- Lets a waist-worn device be hung up by its belt; one on each side.
- Datum: the belt's top edge at the hip.
- It may be sewn to the belt's inner face, in the top 15 mm.
- It has to take a wire hook up to 3 mm thick, and rise no more than 15 mm above the edge, or it digs into the wearer.
- Load: the whole device, 3.5 kg, on one loop if the user misses the other.
- Worn against clothing; gets damp.
- Yearly need: 10,000.

One loop may carry 3.5 kg, or 34 N. A strip 15 mm wide and 1 mm thick shares that over two legs: 34 / (2 × 15 × 1) = 1.1 MPa. Strength doesn't set the size, then; a strip this wide lies flat and gives the needle room.

The strip is about 51.5 mm long, measured at mid-thickness, and folded once: 22 mm up, 7.9 round the hook, 4.3 + 0.9 back to the first leg and 16.4 down it. Both legs reach 12 mm below the belt's edge for the seam. The fold has an inner radius of 1.6 mm, which leaves 3.2 mm for the hook, and its top stands 12.6 mm above the edge.

Both legs lie flat on the belt, one on the other, from 4 mm above its edge down to their ends, so one seam takes both. A plain U round the hook would hold them 3.2 mm apart there. They are drawn with 0.1 mm between them, which the stitches close. Pulled tight, the loop has (51.5 − 2 × 12) / 2 = 13.8 mm of cloth on each side, and stands about 14 mm above the edge, within the 15 allowed.

It is a plain rectangle of cloth, cut on a steel-rule die and folded at the sewing bench.

The part in CadQuery (millimetres):

```python
"""Hanging loop. X points up from the belt's top edge, Y runs along that edge, and Z points from the belt's inner face to the wearer."""

import math
import cadquery as cq

LOOP_R = 1.6
LOOP_SEAM = 12  # the hanging loop's legs lie on the belt, one on the other, this far below its edge
FOLD_SLOPE = 35  # a strap runs straight up to its bar, and comes back down onto itself
WIDTH, DEPTH = 15, 1  # of the webbing
GAP = 0.1  # between the legs
BEND_R = 1  # where the upper leg levels out


def polar(centre, radius, angle):
    turn = math.radians(angle)
    return centre[0] + radius * math.cos(turn), centre[1] + radius * math.sin(turn)


radius, turn = DEPTH + LOOP_R, math.radians(FOLD_SLOPE)
top = 2 * DEPTH + GAP  # outer face of the upper leg
slope = ((radius + BEND_R) * math.cos(turn) + radius - BEND_R - top) / math.sin(turn)
bar = (10, radius)
bend = (bar[0] - (radius + BEND_R) * math.sin(turn) - slope * math.cos(turn), top + BEND_R)

result = (
    cq.Workplane("XZ")
    .moveTo(-LOOP_SEAM, 0)
    .lineTo(bar[0], 0)
    .threePointArc(polar(bar, radius, 0), polar(bar, radius, 90 + FOLD_SLOPE))
    .lineTo(*polar(bend, BEND_R, FOLD_SLOPE - 90))
    .threePointArc(polar(bend, BEND_R, FOLD_SLOPE / 2 - 90), (bend[0], top))
    .lineTo(-LOOP_SEAM, top)
    .lineTo(-LOOP_SEAM, top - DEPTH)
    .lineTo(bend[0], top - DEPTH)
    .threePointArc(polar(bend, BEND_R + DEPTH, FOLD_SLOPE / 2 - 90), polar(bend, BEND_R + DEPTH, FOLD_SLOPE - 90))
    .lineTo(*polar(bar, LOOP_R, 90 + FOLD_SLOPE))
    .threePointArc(polar(bar, LOOP_R, 0), (bar[0], DEPTH))
    .lineTo(-LOOP_SEAM, DEPTH)
    .close()
    .extrude(WIDTH / 2, both=True)
)  # the belt's edge is at X = 0
```
